Two wing panels have to plug onto the pylon of our flying boat, and this bar carries them. From the centreline: two plywood cheeks stand at 22 to 28 mm on each side, with windows 44.2 wide and 35.0 high. A 9 mm doubler with the same window backs each cheek on its inner face, and the bar is glued into all four. Each wing's box spar starts at 28.2 mm and has a bore 45 wide and 35.0 high. Screws come up through each spar's lower wall at 115 and 300 mm, M6. At 4 g each wing lifts with 1,400 N at 850 mm. Separate pins set the wing's angle. People slide the wings on at the slipway, with salt and sand about, and take them off again the same day. One per boat, four a year.

The bar sees its largest moment at the cheeks: 1,400 × 822 = 1.15 kN m. I mill it from 6061-T6 flat bar, 44 × 34.8 and 700 mm long, with pockets from both sides that leave an 8 mm web and 8 mm flanges. The stress there is 150 MPa. A solid bar would see 130 but weigh 0.9 kg more.

The pockets stop around 115 and 300 mm, so the threads have solid metal. If M6 threads were cut straight into the aluminium, stainless screws that go in and out every day with salt and sand would wear them out or seize, and these screws keep the wings on. So the four holes are drilled 6.3 mm, 14 deep, and tapped 7.3 mm, 10 deep, for stainless wire thread inserts, M6 × 9, bedded in jointing compound. The inserts are tangless, because the screws pass right through them. The screws go in greased so that they don't seize, but then vibration can undo them: each needs a pair of wedge-lock washers under its head. I have asked the wing's designer for these, and for screws M6 × 14 to go with them. With 1.8 mm of washers and the spar's 2.5 mm wall, an M6 × 14 screw reaches 9.7 mm in, through the whole insert and short of the hole's end.

The spar bears only on lands: one out to 130 mm, another from 280 to 320. They are 0.2 mm under the bore. Between them each face is relieved by 0.6 mm, so sand has somewhere to go and only short lengths need an exact size. Beyond 320 mm the ends taper to 26 mm high, and all long edges are chamfered 1.5 mm, so a wing finds its way on.

The spars are aluminium too: with sand between them, the lands of a bare bar would score and bind. So I have it hard-anodised before the inserts go in, 0.03 mm thick and unsealed so that the glue still takes. The tapped holes are plugged meanwhile, so that the inserts still fit. That uses up only 0.03 of the 0.2 mm of play.

The model, in build123d:

```python
"""Wing joiner. An I-beam: 150 MPa at 4 g. Hard-anodised 0.03 thick, with its tapped holes plugged."""

from build123d import *

def polygon(*points):
    return Face(Wire.make_polygon(points))


def rounded(u, v, radius):
    """A rectangle from u[0] to u[1] and v[0] to v[1] with round corners."""
    face = polygon((u[0], v[0]), (u[1], v[0]), (u[1], v[1]), (u[0], v[1]))
    return face.fillet_2d(radius, face.vertices())


JOINER_W, JOINER_H, JOINER_WALL, JOINER_HALF = 44, 34.8, 8, 350  # its lands are milled 0.2 under the measured bore of the spars, which are sawn from one length
JOINER_LANDS = (130, 280, 320)  # x: the inner land's end, and both ends of the outer one
JOINER_RELIEF, JOINER_RAMP, JOINER_NOSE_H, JOINER_CHAMFER = 0.6, 10, 26, 1.5
JOINER_POCKETS = ((-285, -130), (-100, 100), (130, 285))
WING_SCREW_X = (115, 300)


def joiner_face():
    """Seen from ahead: two lands for each spar with a relief between them, and a tapered nose."""
    inner, begin, end = JOINER_LANDS
    land, relief = JOINER_H / 2, JOINER_H / 2 - JOINER_RELIEF
    top = [(inner, land), (inner + JOINER_RAMP, relief), (begin - JOINER_RAMP, relief), (begin, land), (end, land), (JOINER_HALF, JOINER_NOSE_H / 2)]
    half = [(x, -z) for x, z in top] + top[::-1]
    return polygon(*half, *((-x, -z) for x, z in half))


def joiner_pockets():
    return [rounded(x, (JOINER_WALL - JOINER_H / 2, JOINER_H / 2 - JOINER_WALL), 8.5) for x in JOINER_POCKETS]


with BuildPart() as joiner:
    with BuildSketch(Plane.XZ):
        add(joiner_face())
    extrude(amount=JOINER_W / 2, both=True)
    chamfer(joiner.faces().filter_by(Plane.XZ).edges(), JOINER_CHAMFER)
    for web in (Plane.XZ.offset(JOINER_WALL / 2), Plane.XZ.offset(-JOINER_W / 2)):
        with BuildSketch(web):
            add(joiner_pockets())
        extrude(amount=(JOINER_W - JOINER_WALL) / 2, mode=Mode.SUBTRACT)
    with Locations(*[Plane((s * x, 0, -JOINER_H / 2), z_dir=(0, 0, -1)) for x in WING_SCREW_X for s in (-1, 1)]):
        Hole(3.65, JOINER_WALL + 2)  # tapped for a wire thread insert M6 x 9
        Hole(3.15, JOINER_WALL + 6)

result = joiner.part
```
